- End piece of a rover's rigid axle: holds a steering knuckle, and takes the suspension's ends.
- Datum: where kingpin and axle cross; x outboard, y to the rover's middle, z up.
- Axle tube: spigot 15.97 mm from x = -30 to -20, shoulder at -30, cross hole for a 2 mm pin at -27.5, in its -y wall only. Retaining compound holds the tube; the pin clocks it.
- Drive shaft: 5 mm, on the axle's line through the tube, with a 12 mm joint yoke that starts at x = -18 and runs outboard.
- Knuckle: 28 mm high. Two bushes, 4.95 mm outside, stand on its top and bottom, with 5.2 mm under their flanges.
- At 35 degrees of lock the knuckle's heel must land on a flat at x = -16, from y = 8 to 11 and z = 4 to 10. Its steering arm, at the same height, then lies alongside this part, beyond y = 12.
- Ball ends, 10 mm wide, on M3 screws at (y, z): shock (-2, 28) and link (20, -12), middles at x = -19; sway link (7, 24), middle at x = -40 behind a 5 mm spacer.
- Wheel load 55 N, 30 mm outboard; drive 35 N at the tyre.
- 120 a year, outdoors.

Everything hangs on the relation between tube, kingpin and three screws, so the part is milled from one block of 6061.

A fork 22 mm wide spans the knuckle with a gap of 28.2 mm. Its arms are 5 mm thick, which leaves the bushes 0.2 mm of play each. Both 5 mm kingpin holes are reamed in line. If one arm carried the whole 55 N, its root would see 55 x 16/(22 x 5²/6) = 10 MPa.

The fork's root is the flat at x = -16 that stops the knuckle. The solid behind it is bored 16 mm right through, 14 mm long, for the tube's spigot and the drive shaft, with a 1.98 mm hole that grips the pin.

A flange 6 mm thick, from x = -30 to -24, spreads up and to one side to the three ball ends. That puts the shock's and link's balls at -19. Its M3 holes go right through, twelve turns of thread each, so screws can enter from either face.

CAD program (CadQuery, mm):

```python
"""Hub carrier. The fork on the axle's +x end, about its kingpin."""

import cadquery as cq

PIN_GRIP = 0.02
LEAD = 0.3
KINGPIN_X = 100
SEAT_D = 16
TUBE_TO = 80
TUBE_PIN = 2
TUBE_PIN_AT = 7.5
KNUCKLE_H = 28
FORK_BACK, FORK_ROOT, FORK_W, FORK_T, EAR_T = -30, -16, 22, 5, 6
SHOCK_EAR, LINK_EAR, ROLL_EAR = (-2, 28), (20, -12), (7, 24)


def outline(corners):
    """A sketch through corners (u, v), or (u, v, radius) where one is rounded."""
    points = [c[:2] for c in corners]
    sketch = cq.Sketch().polygon(points + points[:1])
    for u, v, *radius in corners:
        if radius:
            sketch.reset().vertices(cq.NearestToPointSelector((u, v, 0))).fillet(radius[0])
    return sketch.reset()


w, gap = FORK_W / 2, KNUCKLE_H / 2 + 0.1
h = gap + FORK_T
(sy, sz), (ly, lz) = SHOCK_EAR, LINK_EAR

fork = (
    cq.Workplane("XY", origin=(0, 0, -h))
    .placeSketch(outline([(FORK_BACK, -w), (-3, -w, 5), (6.5, -4, 5), (6.5, 4, 5), (-3, w, 5), (FORK_BACK, w)]))
    .extrude(2 * h)
    .cut(cq.Workplane("XY", origin=(FORK_ROOT, 0, 0)).box(30, 2 * FORK_W, 2 * gap, centered=(False, True, True)))
)
ears = (
    cq.Workplane("YZ", origin=(FORK_BACK, 0, 0))
    .placeSketch(outline([(-w, -h), (ly + 4.5, -h, 7), (ly + 4.5, lz + 4.5, 4), (w, lz + 4.5, 5), (w, ROLL_EAR[1] + 2.5, 4),
                          (sy + 1, sz + 4.5, 4), (sy - 4.6, sz + 4.5, 4), (-w, h)]))
    .extrude(EAR_T)
)
carrier = fork.union(ears)

# A bore with a lead-in.
carrier = (
    carrier
    .cut(cq.Workplane("YZ", origin=(FORK_BACK, 0, 0)).circle(SEAT_D / 2).extrude(FORK_ROOT - FORK_BACK))
    .faces("<X").edges(cq.selectors.RadiusNthSelector(-1)).chamfer(LEAD)
)

kingpin = cq.Workplane("XY", origin=(0, 0, -h)).circle(5 / 2).extrude(2 * h)
tube_pin = (
    cq.Workplane("XZ", origin=(TUBE_TO - TUBE_PIN_AT - KINGPIN_X, 0, 0))
    .circle((TUBE_PIN - PIN_GRIP) / 2)
    .extrude(FORK_W)
)
ear_holes = (
    cq.Workplane("YZ", origin=(FORK_BACK, 0, 0))
    .pushPoints([SHOCK_EAR, LINK_EAR, ROLL_EAR])
    .circle(3 / 2)
    .extrude(EAR_T)
)

result = carrier.cut(kingpin).cut(tube_pin).cut(ear_holes)
```
